A 16 mm cable loom winds round a robot's turret just above its ring gear, and must not fall into the teeth. This part turns with the gear and keeps the two apart.

The gear's flat top is the datum; its teeth reach 129.4 mm radius. A bearing ring, 197 mm across, stands 7.5 mm above it, and a clamp ring of 222 mm diameter is drawn down on that by six M5 screws at 104.5 mm radius, at 40, 90, 135, 225, 270 and 320 degrees. The clamp must bear on the bearing alone. A pinion on a fixed axis ends flush with the gear's top, but its washer and screw stand 3.75 mm higher from 137.3 mm radius outward. Three fixed light bars round the gear reach 2 mm above its top, from 135 mm radius outward. The loom pulls with about 20 N. One is needed a year; the filament printer takes 220 mm.

The part is a collar with a thin brim. The collar fills the space between gear and clamp, 197.6 mm inside and 222 mm outside, so the loom's drum continues smoothly down to the brim. It is drawn 7.3 mm high, 0.2 mm less than the space, to leave the clamp's load to the bearing. Sintering can miss that height by 0.3 mm, so the collar is measured before it is fitted, and rubbed down wherever it is over 7.4 mm. The six clamp screws pass through it and hold it in place.

The brim reaches 133 mm radius. That covers the teeth by 3.6 mm and still clears the light bars by 2 mm and the pinion's washer by 4.3 mm. It starts 0.9 mm above the gear, because the pinion passes underneath, and is 1.6 mm thick.

At 266 mm across it does not fit the filament printer, so it is sintered from PA12. The loom slides well on nylon, and a brim this thin flexes without cracking.

The part in CadQuery (millimetres):

```python
"""Loom flange. Its collar stands on the ring gear, round the bearing."""

import math
import cadquery as cq


def polar(radius, angle, centre=(0, 0)):
    return (centre[0] + radius * math.cos(math.radians(angle)), centre[1] + radius * math.sin(math.radians(angle)))


M5_CLEAR = 5.5
CLAMP_GAP = 0.2
SLIP = 0.03
TURRET_BEARING = (177.8, 196.85, 9.5)
RING_SEAT = TURRET_BEARING[1] + 4 * SLIP
OUTER_CLAMP = (222, 12)
RING_RECESS = 2
RING_SCREWS = [polar(104.5, angle) for angle in (40, 90, 135, 225, 270, 320)]
LOOM_FLANGE_R, LOOM_FLANGE_T, LOOM_FLANGE_GAP = 133, 1.6, 0.9

inside, drum, height = RING_SEAT / 2 + 0.3, OUTER_CLAMP[0] / 2, TURRET_BEARING[2] - RING_RECESS - CLAMP_GAP

flange = (
    cq.Workplane("XY")
    .circle(drum)
    .circle(inside)
    .extrude(height)
    .union(
        cq.Workplane("XY", origin=(0, 0, LOOM_FLANGE_GAP))
        .circle(LOOM_FLANGE_R)
        .circle(inside)
        .extrude(LOOM_FLANGE_T)
    )
    .faces(">Z")
    .workplane(origin=(0, 0, 0))
    .pushPoints(RING_SCREWS)
    .hole(M5_CLEAR)
)

result = flange
```
